This is the insulating body of a one-pole screw terminal, 2,000,000 a year. Sizes are in mm: x from the rail's centre, y up from its lips, z from the body's back.

- Rail: 35 × 7.5, width 34.7 to 35.3, lips 1.
- Copper bar: 27 × 1.6, width 3.3, 5.6 at mid-length; underside y 16.4, centre z 3.65.
- Yokes at x ±8.6: 8 × 5.4 × 9.5, rising 4.8 from y 10.6; tails reach 5.1 outward, 1.8 below.
- M3 screws: heads 4 × 2.5 from y 27, captive, blade 3.5.
- Wires to 2.8, from both sides, y 11.5 to 16.4.
- Connector foot: 5 wide, onto the bar's centre.
- Markers: neck 4.5, foot 5, 1.8 deep, facing 45° outward.
- Neighbours and end plates: pegs 2.6 × 3 at x ±16.6, y 26.6.

Wires pull and screwdrivers push with 60 N. Self-extinguishing, 800 V, −50 to 100 °C, pitch at most 7.5.

Nearly everything here is a profile across the thickness, so I mould the body in PA6 V0 with one side open and draw it that way. A 0.8 mm back, the 5.4 mm yoke and 0.15 mm of air on each side make 6.5 mm. The neighbour closes the open side.

The bar presses into a 1.5 mm slot with lead-ins. Steps under it, 4.5 mm from each screw, take the screwdriver's push. Its ends lie free.

Core pins form the two screw bores. Nibs 3.7 mm apart hold the 4 mm heads and let the blade through. Their undersides slope at 45°, so the pins can strip past them.

At the rail, one hook is fixed and the other sits on a flexible leg. The leg's catch leaves less than the lip's 1 mm, so it stays loaded. The seats have no draft, to keep the block square. Funnels lead each wire to its yoke, and undercut grooves hold the markers.

CAD program (CadQuery, mm):

```python
"""Housing."""

from math import copysign, cos, radians, tan

import cadquery as cq

THICK = 6.5
HALF = 20
TOP = 36.6
SHOULDER = 6
BACK = 0.8  # back wall
AXIS = 3.65  # middle plane of bar, yokes and screws
DRAFT, SHUT_OFF = 0.5, 3
SLOPE = tan(radians(DRAFT))
SCREW_X = 8.6
BAR_T = 1.6
BAR_Y = 16.4
BAR_TOP = BAR_Y + BAR_T
BAR_W = 3.3
BAR_GRIP = 0.1  # press fit on its thickness; its ends lie free in their notches
SHANK = 9
HEAD_H = 2.5
STRIP = 0.9
YOKE_W = 5.4
RAIL, LIP, RECESS = 35, 1, 35.5
HOOK_PINCH, HEEL_PINCH, BARB_PINCH = 0.05, 0.4, 0.35  # how far each corner stands into the lip's room, before it is rounded
HOOK_X, NOSE_X, PAD_X = RAIL / 2, RAIL / 2 - RECESS, -15.7
BEAM_TOP, BEAM_RISE = 1.8, 0.35
NOSE_H, NOSE_T = 1.4, 2.4  # the nose bears a wire's pull against the rail's edge; its thickness
KNEE = (-19.8, 0.3)
LEG_CROOK, LEG_BLEND = (-18, 8.2), 2.5  # the back wall blends into the leg's root, so that it is no notch; its radius
HOLE_D, HOLE_Y = 2.5, 4.6
CROWN = [(3.35, TOP - SHOULDER), (3.35, 35.1), (3.15, 35.3), (3.15, 35.9), (3.35, TOP, 0.3),
         (HALF - SHOULDER, TOP, 0.5), (HALF, TOP - SHOULDER, 0.8)]
FIXED_HOOK = [(HALF, 1), (19.8, -2.8, 0.7), (16.45, -4.55, 1), (15.65, -3.3, 0.6), (15.65, -1.25, 0.3),
              (17.1, -1.05), (HOOK_X, HOOK_PINCH - LIP), (HOOK_X, 0)]
SEAT = [(16.8, 0), (15.8, BEAM_RISE), (-14.9, BEAM_RISE), (PAD_X, 0), (NOSE_X, 0)]
NOSE = [(NOSE_X, -NOSE_H), (-18.7, -1.85, 0.45), (-19.45, 0.1, 1.6), (-18.8, 1.55), (NOSE_X, BEAM_TOP)]
LEG_WINDOW = [(-16.2, 2.1, 1.4), (-16.2, 6.9, 1.2), (-18.25, 7.1, 0.9)]
CATCH = [(-17.5, HEEL_PINCH - LIP, 0.15), (-16.6, -0.85, 0.3), (-16.1, BARB_PINCH - LIP, 0.2)]  # heel, slope, rising barb
RAMP = [(-16.1, -1.45, 1), (-19.2, -8.75, 0.9), (-20.1, -5.05, 0.5)]
LATCH = [(*KNEE, 1), (-19, -3.55, 0.2), (-18.55, -3.55, 0.2)] + CATCH + RAMP
RELEASE_HOOK = [(-23.95, -5.05, 1.4), (-24.7, -1.7, 1.2), (-24, -0.8, 0.4), (-23.5, -1.05, 0.3), (-23.25, -3.35, 0.7),
                (-21.7, -3.35, 0.6), (-21.7, 1, 1), (-HALF, 7.4, 2)]
BASE_POCKET = [(-19.5, BEAM_TOP), (19.25, BEAM_TOP, 0.4), (19.25, 8.15), (15.5, 9.75, 0.5), (14.8, 9.2, 0.5),
               (14.8, 6.2, 0.5), (1.3, 6.2, 1), (0, 6.85, 1.8), (-1.3, 6.2, 1), (-14.8, 6.2, 0.5), (-14.8, 9.4, 0.7),
               (*LEG_CROOK, 0.7)]
NOSE_POCKET = [(-17.95, -1.7), (-17.85, 0), (NOSE_X, 0.2), (NOSE_X, 1.5, 0.6), (-17.2, 2.3), (-19.1, 2.3), (-19.6, 0.3),
               (-19.1, -1.7)]
CHAMBER_IN, CHAMBER_OUT, CHAMBER_FLOOR, CHAMBER_ROOF = 4.1, 13.9, 7.2, 25.3
LEDGE_X, NOTCH_X, LEDGE_Y, LEDGE_TOP, RIM_Y = 12.85, 13.7, 18.1, 19.1, 35.8
CHAMBER = [(CHAMBER_IN, CHAMBER_FLOOR, 0.2), (CHAMBER_OUT, CHAMBER_FLOOR), (CHAMBER_OUT, 15.8), (NOTCH_X, BAR_Y),
           (NOTCH_X, LEDGE_Y, 0.2), (LEDGE_X, LEDGE_Y, 0.2), (LEDGE_X, CHAMBER_ROOF), (CHAMBER_IN, CHAMBER_ROOF, 0.2)]
SIDE_POCKET = [(SCREW_X, LEDGE_TOP), (14, LEDGE_TOP), (15.5, 20.6, 0.5), (19.1, 21.6, 0.4), (19.1, 24.9, 0.4),
               (18, 24.9), (17, CHAMBER_ROOF), (SCREW_X, CHAMBER_ROOF)]
OUTER_POCKET = [(SCREW_X, 25), (16.1, 25), (16.1, 29.35, 0.4), (12.75, 32.7, 0.5), (12.75, 34.7),
                (12.35, RIM_Y, 0.3), (SCREW_X, RIM_Y)]
INNER_POCKET = [(SCREW_X, 26.1), (SCREW_X, RIM_Y), (5.5, RIM_Y, 0.4), (4.65, 34.7), (4.65, 30.3, 0.5),
                (4.2, 29.4, 0.5), (4.2, 26.1)]
SIDE_FLOOR, TOWER_FLOOR, BAR_SEAT = 1.7, 2.2, AXIS - BAR_W / 2
RIB_IN, RIB_OUT, RIB_FOOT = 1.8, 2.5, 7.8
BAR_STEP = [(RIB_OUT, BAR_Y + BAR_T / 2), (RIB_OUT, RIB_FOOT, 0.2), (SCREW_X, RIB_FOOT), (SCREW_X, BAR_Y + BAR_T / 2)]
STEP_TOP = AXIS  # a step beside each rib reaches under the bar and bears the screwdriver's push
RIB_POCKET = [(RIB_IN, RIB_FOOT, 0.2), (RIB_IN, LEDGE_Y)]
MARKER_GROOVE = [(2.55, 0.5), (2.35, -1, 0.3), (2.85, -1.4, 0.25), (2.75, -2, 0.3)]  # along and out of the shoulder
THROAT_X, THROAT_LOW, THROAT_HIGH, THROAT_Z = 14.7, 11.6, 16.65, AXIS - YOKE_W / 2 + STRIP
FUNNEL = [(LEDGE_X, THROAT_LOW), (14.25, THROAT_LOW), (14.6, 11.05), (20.5, 8.8), (20.5, 20.95), (15.95, 19.7, 0.3),
          (14.3, THROAT_HIGH, 0.3), (LEDGE_X, THROAT_HIGH)]
FUNNEL_SECTION = [(8, 3), (13.5, THROAT_Z), (16.3, THROAT_Z), (21.8, 3), (21.8, 9), (8, 9)]  # (y, z) at the throat
FUNNEL_ANGLE = 12  # fall of its floor
WELL_HALF, WELL_FLAT, WELL_R, LEDGE_Z = 2.85, 1.1, 2, 4.4
PASSAGE = [(17, THICK), (17, LEDGE_Z), (18.6, LEDGE_Z, 0.5), (21.55, 0.65, 1.2), (22.55, 1.15), (22.6, THICK)]
GRIP_LOW, GRIP_HIGH, GRIP_LEAD = BAR_Y + BAR_GRIP / 2, BAR_TOP - BAR_GRIP / 2, 0.25
BAR_SLOT = [(GRIP_LOW - GRIP_LEAD, THICK), (GRIP_LOW, THICK - 2 * GRIP_LEAD), (GRIP_LOW, BAR_SEAT), (GRIP_HIGH, BAR_SEAT),
            (GRIP_HIGH, LEDGE_Z - 2 * GRIP_LEAD), (GRIP_HIGH + GRIP_LEAD, LEDGE_Z), (GRIP_HIGH + GRIP_LEAD, THICK)]
TOWER_R = 3.2
BORE_D, NIB_GAP, NIB_STOP, NIB_LAND, NIB_RAMP = 4.2, 3.7, 0.4, 2, 1.2
GUIDE_D, HEAD_PLAY = 3.2, 0.3  # the shoulder stays clear of the head and only stops an overload of the bar
GUIDE_Y, NIB_Y = BAR_TOP + SHANK - HEAD_PLAY, BAR_TOP + SHANK + HEAD_H + HEAD_PLAY
SOCKET_X, SOCKET_Y, SOCKET_D, BOSS_R, LEAD_IN = 16.6, 26.6, 2.8, 2.5, 0.35
SOCKET_DEPTH = 5
PEG_D, PEG_L, PEG_R = 2.6, 3, 0.7
CRUSH_W, CRUSH_L, CRUSH_GRIP = 0.4, 1.5, 0.15  # two crush ribs on each peg grip the socket
PANELS, PANEL_DEPTH = [(25, 13, 24.8), (13.6, 27.3, TOP)], 0.15  # width, from y, to y
LATCH_RELIEF = [(NOSE_X, -2), (PAD_X, -2), (PAD_X, 0), (NOSE_X, 0)]  # lets the catch swing past the nose
RELIEF_DEPTH = NOSE_T + 0.3
PADS = [(4.25, 35.65, 1.3), (13.5, 35.55, 1.3), (18.95, 30.05, 1.6), (14.65, 31.15, 0.8), (4.05, 26.5, 1.7),
        (14.65, 19.1, 1.1), (19.3, 21.6, 1)]
CORNER_PAD = (19.15, 8.25, 1.2)
THROAT_MARK = (15.05, 10.2, 0.9)
FOOT_MARKS = [(19, 0.8, 1.5), (16.75, -3.3, 1.5), (-17, 0.9, 1.4), (-17.1, -1.9, 1.2), (-18.9, -5.8, 1.5),
              (-23.95, -2.05, 0.8), (-19.1, 7.9, 1.3), (0, 1.1, 1.2)]
FLOOR_MARKS = [(13.05, 26.55, TOWER_FLOOR, 1.6), (-13.05, 26.55, TOWER_FLOOR, 1.6), (0, 9.7, BACK, 1.9)]  # with z
PAD_RIM, MARK_DEPTH = 0.25, 0.12
SEAM, SEAM_Y, SEAM_IN, SEAM_OUT = 0.05, 33.1, 5.7, 10.1
RIB_SEAM = [(3, TOP - SHOULDER + SEAM), (4.1, TOP - SHOULDER + SEAM), (4.1, 34.9), (3, 34.9)]
LANDS = [(1.7, 10.8, 12.7), (2, 23, 30.4)]  # width, from y, to y


def outline(corners, plane="XY", origin=(0, 0, 0), inset=0, upright=None):
    """A closed wire from corners, each rounded if it has a radius. All sides but the upright ones move in by the inset."""
    points = [cq.Vector(*c[:2]) for c in corners]
    ahead = points[1:] + points[:1]
    turn = copysign(1, sum(p.cross(q).z for p, q in zip(points, ahead)))
    sides = []
    for p, q in zip(points, ahead):
        along, middle = (q - p).normalized(), (p + q) * 0.5
        step = 0 if upright and upright(middle.x, middle.y) else inset
        sides.append((p + cq.Vector(-along.y, along.x) * (turn * step), along, step))

    stops = []  # a sharp corner, or the start, middle and end of its arc
    for corner, (p, d, _), (q, e, step) in zip(corners, sides[-1:] + sides[:-1], sides):
        bend = d.cross(e).z
        tip = p + d * ((q - p).cross(e).z / bend)
        stop = [tip]
        if len(corner) == 3:
            r = corner[2] - copysign(step, bend * turn)
            half = d.getAngle(e) / 2
            reach = r * tan(half)
            stop = [tip - d * reach, tip + (e - d).normalized() * (r / cos(half) - r), tip + e * reach]
        stops.append([(v.x, v.y) for v in stop])

    path = cq.Workplane(plane, origin=origin).moveTo(*stops[-1][-1])
    for start, *arc in stops:
        path = path.lineTo(*start)
        if arc:
            path = path.threePointArc(*arc)
    return path.close()


def other_side(corners):
    return [(-x, *rest) for x, *rest in reversed(corners)]


def both_sides(corners):
    return corners + other_side(corners)


def drafted(corners, z, height, angle=DRAFT, upright=None):
    """A prism that starts with its full outline at z and narrows along its height."""
    inset = abs(height) * tan(radians(angle))
    first = outline(corners, origin=(0, 0, z))
    last = outline(corners, origin=(0, 0, z + height), inset=inset, upright=upright)
    return cq.Solid.makeLoft([first.val(), last.val()], True)


def plug(x, y, z, r, depth, slope=SLOPE):
    """A round plug that reaches down from z and narrows by its slope."""
    return cq.Solid.makeCone(r, r - depth * slope, depth, cq.Vector(x, y, z), cq.Vector(0, 0, -1))


def pocket(corners, floor):
    """The room of a drafted pocket in the open side; it leaves the socket's boss and the ejector pads standing."""
    depth = THICK - floor
    posts = [(SOCKET_X, SOCKET_Y, BOSS_R)] + [(x, y, d / 2 + PAD_RIM) for x, y, d in PADS + [CORNER_PAD]]
    room = drafted(corners, THICK, -depth)
    return cq.Workplane(obj=room.cut(*[plug(x, y, THICK, r, depth, -SLOPE) for x, y, r in posts]))


def bears_on_rail(x, y):
    """The two seat pads and the ends of the recess; they have no draft, so that the block stands square."""
    return abs(y) < 0.01 or (-LIP <= round(y, 2) < 0 and round(x, 2) in (HOOK_X, NOSE_X))


def back_recesses():
    """The rooms that are sunk into the back: the catch's relief and two shallow panels."""
    rooms = cq.Workplane(obj=drafted(LATCH_RELIEF, 0, RELIEF_DEPTH, SHUT_OFF, bears_on_rail))
    for width, low, high in PANELS:
        rooms = rooms.union(
            cq.Workplane(origin=(0, low, 0)).box(width, high - low, PANEL_DEPTH, centered=(True, False, False))
        )
    return rooms


def screw_bores():
    """The rooms of both towers' bores. The head snaps down past two ramped nibs."""
    r, low = BORE_D / 2, CHAMBER_ROOF - LEAD_IN
    bores = (
        cq.Workplane(origin=(SCREW_X, 0, AXIS))
        .polyline([(0, low), (GUIDE_D / 2, low), (GUIDE_D / 2, GUIDE_Y), (r, GUIDE_Y), (r, NIB_Y),
                   (r + (TOP - NIB_Y) * SLOPE, TOP), (0, TOP)])
        .close()
        .revolve(360, (0, 0), (0, 1))
    )
    crest, root = NIB_GAP / 2, NIB_GAP / 2 + NIB_STOP
    nib = [(crest, 0), (root, -NIB_STOP), (root, NIB_LAND + NIB_RAMP), (crest, NIB_LAND)]
    for corners in (nib, other_side(nib)):
        bores = bores.cut(outline(corners, origin=(SCREW_X, NIB_Y, AXIS)).extrude(r, both=True))
    return bores.mirror("YZ", union=True)


# Wire funnel with its sloping, faceted floor
throat = outline(FUNNEL_SECTION, "YZ", (THROAT_X, 0, 0)).val()
fall = HALF * tan(radians(FUNNEL_ANGLE))
clamp_rooms = (
    cq.Workplane(obj=cq.Solid.extrudeLinear(throat, [], cq.Vector(HALF, 0, -fall)))
    .union(cq.Workplane(obj=cq.Solid.extrudeLinear(throat, [], cq.Vector(-HALF, 0, 0))))
    .intersect(pocket(FUNNEL, 0))
)
# Pockets on both sides of the screw tower
tower = (
    cq.Workplane("XZ", origin=(SCREW_X, TOP, AXIS))
    .moveTo(-TOWER_R, -AXIS)
    .lineTo(TOWER_R, -AXIS)
    .lineTo(TOWER_R, 0)
    .threePointArc((0, TOWER_R), (-TOWER_R, 0))
    .close()
    .extrude(TOP - CHAMBER_ROOF + BACK)
)
clamp_rooms = (
    clamp_rooms.union(pocket(OUTER_POCKET, TOWER_FLOOR)).union(pocket(INNER_POCKET, TOWER_FLOOR)).cut(tower)
)
# Seam across the tower
seam_l = RIM_Y - SEAM - SEAM_Y
seam_window = [(SEAM_IN, AXIS), (SEAM_OUT, AXIS), (SEAM_OUT, THICK), (SEAM_IN, THICK)]
seam = (
    cq.Workplane("XZ", origin=(SCREW_X, SEAM_Y, AXIS))
    .circle(TOWER_R)
    .circle(TOWER_R - SEAM)
    .extrude(-seam_l)
    .union(cq.Workplane("XZ", origin=(SCREW_X, SEAM_Y, THICK)).rect(2 * TOWER_R, 2 * SEAM).extrude(-seam_l))
    .intersect(outline(seam_window, "XZ", (0, SEAM_Y, 0)).extrude(-seam_l))
)
clamp_rooms = clamp_rooms.union(seam)
# Yoke chamber with its two lead-ins, the step beside it, and the pocket above the funnel
clamp_rooms = (
    clamp_rooms.union(pocket(CHAMBER, BACK))
    .union(pocket(BAR_STEP, STEP_TOP))
    .union(pocket(SIDE_POCKET, SIDE_FLOOR))
)
for x, z, low, high in ((CHAMBER_OUT, THICK, CHAMBER_FLOOR + THICK * SLOPE, THROAT_LOW),
                        (LEDGE_X, SIDE_FLOOR, LEDGE_TOP + LEAD_IN, CHAMBER_ROOF - LEAD_IN)):
    clamp_rooms = clamp_rooms.union(
        cq.Workplane("XZ", origin=(0, high, 0))
        .polyline([(x + LEAD_IN, z), (x - LEAD_IN, z), (x - LEAD_IN, z - 2 * LEAD_IN)])
        .close()
        .extrude(high - low)
    )
# Marker groove on the shoulder
groove = (
    pocket(both_sides(MARKER_GROOVE), BACK)
    .rotate((0, 0, 0), (0, 0, 1), -45)
    .translate((HALF - SHOULDER / 2, TOP - SHOULDER / 2, 0))
)
clamp_rooms = clamp_rooms.union(groove).mirror("YZ", union=True)

# Pocket in the base, less the cove along the spring leg
along = cq.Vector(*LEG_CROOK) - cq.Vector(*KNEE)
cove_mid = LEG_BLEND * (1 - cos(radians(45)))
cove = (
    cq.Workplane(cq.Plane(origin=(*KNEE, BACK), xDir=(0, 0, 1), normal=along))
    .moveTo(0, 0)
    .lineTo(LEG_BLEND, 0)
    .threePointArc((cove_mid, cove_mid), (0, LEG_BLEND))
    .close()
    .extrude(along.Length + 2 * LEG_BLEND)
)
base_room = pocket(BASE_POCKET, BACK).cut(cove)

foot = FIXED_HOOK + SEAT + NOSE + LEG_WINDOW + LATCH + RELEASE_HOOK
housing = (
    cq.Workplane(obj=drafted(CROWN + foot + other_side(CROWN), 0, THICK, upright=bears_on_rail))
    .cut(clamp_rooms)
    .cut(base_room)
    .cut(pocket(NOSE_POCKET, NOSE_T))
    .cut(screw_bores())
    .cut(back_recesses())
)
# Pocket between the centre ribs, and the bar's slot
housing = housing.cut(pocket(both_sides(RIB_POCKET), BACK)).cut(outline(BAR_SLOT, "YZ").extrude(SCREW_X, both=True))
# Centre well and the passage across it
well_side = WELL_HALF - THICK * SLOPE
well = (
    cq.Workplane("XZ", origin=(0, TOP, 0))
    .moveTo(-WELL_HALF, THICK)
    .lineTo(-well_side, BAR_SEAT)
    .radiusArc((-WELL_FLAT, BACK), -WELL_R)
    .lineTo(WELL_FLAT, BACK)
    .radiusArc((well_side, BAR_SEAT), -WELL_R)
    .lineTo(WELL_HALF, THICK)
    .close()
    .extrude(TOP - GRIP_LOW)
)
housing = housing.cut(well).cut(outline(PASSAGE, "YZ").extrude(SCREW_X, both=True))
# Hole through the base
housing = housing.cut(cq.Workplane(obj=plug(0, HOLE_Y, BACK, HOLE_D / 2, BACK)))
# Sockets for the neighbour's pegs, and the pegs behind them
mouth = SOCKET_D / 2 + LEAD_IN
for x in (-SOCKET_X, SOCKET_X):
    peg = cq.Workplane(obj=plug(x, SOCKET_Y, 0, PEG_D / 2, PEG_L)).faces("<Z").edges().fillet(PEG_R)
    housing = (
        housing.cut(cq.Workplane(obj=plug(x, SOCKET_Y, THICK, SOCKET_D / 2, SOCKET_DEPTH)))
        .cut(cq.Workplane(obj=plug(x, SOCKET_Y, THICK, mouth, mouth, 1)))
        .union(peg)
    )
# Crush ribs above and below each peg, ramped towards its tip
crest = (SOCKET_D + CRUSH_GRIP) / 2
crush_rib = both_sides([(crest, 0), (crest, -CRUSH_L), (PEG_D / 2 - CRUSH_GRIP, PEG_R - PEG_L)])
for x in (-SOCKET_X, SOCKET_X):
    housing = housing.union(outline(crush_rib, "YZ", (x, SOCKET_Y, 0)).extrude(CRUSH_W / 2, both=True))
# Seams and ejector marks
for corners in (RIB_SEAM, other_side(RIB_SEAM)):
    housing = housing.cut(outline(corners, origin=(0, 0, THICK)).extrude(SEAM, both=True))
for width, low, high in LANDS:
    housing = housing.union(cq.Workplane(origin=(0, (low + high) / 2, BACK)).box(width, high - low, 2 * SEAM))
marks = [(x, y, THICK, d) for x, y, d in both_sides(PADS + [THROAT_MARK]) + [CORNER_PAD] + FOOT_MARKS]
housing = housing.cut(
    cq.Compound.makeCompound(
        [cq.Workplane(origin=(x, y, z)).circle(d / 2).extrude(-MARK_DEPTH).val() for x, y, z, d in marks + FLOOR_MARKS]
    )
)

result = housing
```
